The motor in a spraying robot's elbow sticks out of the side of its housing, with two plugs on its back. Design the cover for it.

- Housing: flat round face, 187 mm across, with four M5 threads on a 164 mm circle, at 0°, 90°, 180° and 270°.
- Motor: 80 mm square, in the middle, ending 14 mm outside that face. Its angled plugs reach 21 mm out and 49 mm from the middle.
- The cover must come off with one key, for a change of motor.
- Overspray settles on it daily and is wiped off. Screw recesses mustn't fill with paint.
- It takes knocks from workpieces and hangers.
- It moves with the elbow, so keep it light.
- Yearly volume: 300.

Knocks rule out thin sheet, and 300 a year doesn't pay for a die, so the cap is sand cast in A356 with 5 mm walls. It is cast rim up. The sides lean inward, so the pattern draws, and only the rim, holes and grooves are machined.

The rim is about 180 mm across, just inside the housing's face. The cap stands 43 mm high with a 27 mm bevel round its end, which leaves 17 mm inside above the plugs. The bevel starts 16 mm above the rim, level with the tops of the screw heads, so these stay inside the outline. At 123 mm the cap would be too heavy for a part that moves with the elbow: 80 mm of its side wall would serve nothing and weigh 0.6 kg (π × 174 × 5 × 80 mm³ at 2.7 g/cm³).

Four solid columns inside the wall carry the M5 × 20 screws, whose heads sit on 1 mm washers 10 mm above the rim; the screws reach 9 mm into the housing. Above each head a groove, 23 mm wide, is milled open to the side and the end. A key goes straight in, and paint can be wiped out, which a closed well wouldn't allow. The holes are 5.5 mm: 6.6 mm ones would leave the 8.5 mm heads a ring under 1 mm wide to press on, and cast aluminium gives way under that at full torque. Without washers the heads would still press with 210 MPa (7 kN on 33 mm²), and sand-cast A356 can yield at 165 MPa even when heat treated to T6, as the cap is; the washers, 10 mm across, bring it down to 130 MPa (7 kN on 55 mm²).

The rim is bedded on sealant and the cap painted.

The model, in CadQuery:

```python
"""Elbow cap. The motor's axis is y; the housing's face lies at y = 72, and the cap stands out from it toward +y."""

import cadquery as cq

STOCK = 3  # on cast faces that are machined
CLEARANCE = 5.5

CAP_Y = 72
CAP_R = 91
CAP_END = 115
CAP_BEVEL = 27
CAP_PCD, CAP_GRIP, CAP_GROOVE = 164, 10, 23  # a washer, 10 across and 1 thick, lies under each head

rim, wall = CAP_Y - STOCK, 5

outside = (
    cq.Workplane("XY")
    .polyline([
        (0, CAP_Y),
        (CAP_R - 1, CAP_Y),
        (CAP_R - 3, CAP_END - CAP_BEVEL),
        (CAP_R - 3 - CAP_BEVEL, CAP_END),
        (0, CAP_END),
    ])
    .close()
    .revolve(360, (0, 0), (0, 1))
    .edges("%CIRCLE").edges("not <Y")
    .fillet(4)
)

room = (
    cq.Workplane("XY")
    .polyline([
        (0, rim - 5),
        (CAP_R - wall, rim - 5),
        (CAP_R - wall - 3, CAP_END - CAP_BEVEL - 2),
        (CAP_R - CAP_BEVEL - wall, CAP_END - wall),
        (0, CAP_END - wall),
    ])
    .close()
    .revolve(360, (0, 0), (0, 1))
    .edges("%CIRCLE").edges("not <Y")
    .fillet(4)
)

# Tapered posts round the bolts stay solid
post = cq.Solid.makeCone(CAP_GROOVE / 2 + 4, CAP_GROOVE / 2 + 5, CAP_END - (rim - 10))
posts = (
    cq.Workplane("ZX", origin=(0, rim - 10, 0))
    .polarArray(CAP_PCD / 2, 0, 360, 4)
    .eachpoint(lambda loc: post.moved(loc), True)
)
room = room.cut(posts)

holes = (
    cq.Workplane("ZX", origin=(0, CAP_Y, 0))
    .polarArray(CAP_PCD / 2, 0, 360, 4)
    .circle(CLEARANCE / 2)
    .extrude(CAP_GRIP)
)

# Grooves for the heads, open away from the centre
grooves = (
    cq.Workplane("ZX", origin=(0, CAP_Y + CAP_GRIP, 0))
    .polarArray(CAP_PCD / 2 + CAP_GROOVE / 2, 0, 360, 4)
    .slot2D(2 * CAP_GROOVE, CAP_GROOVE)
    .extrude(27)
)

result = outside.cut(room).cut(holes).cut(grooves)
```
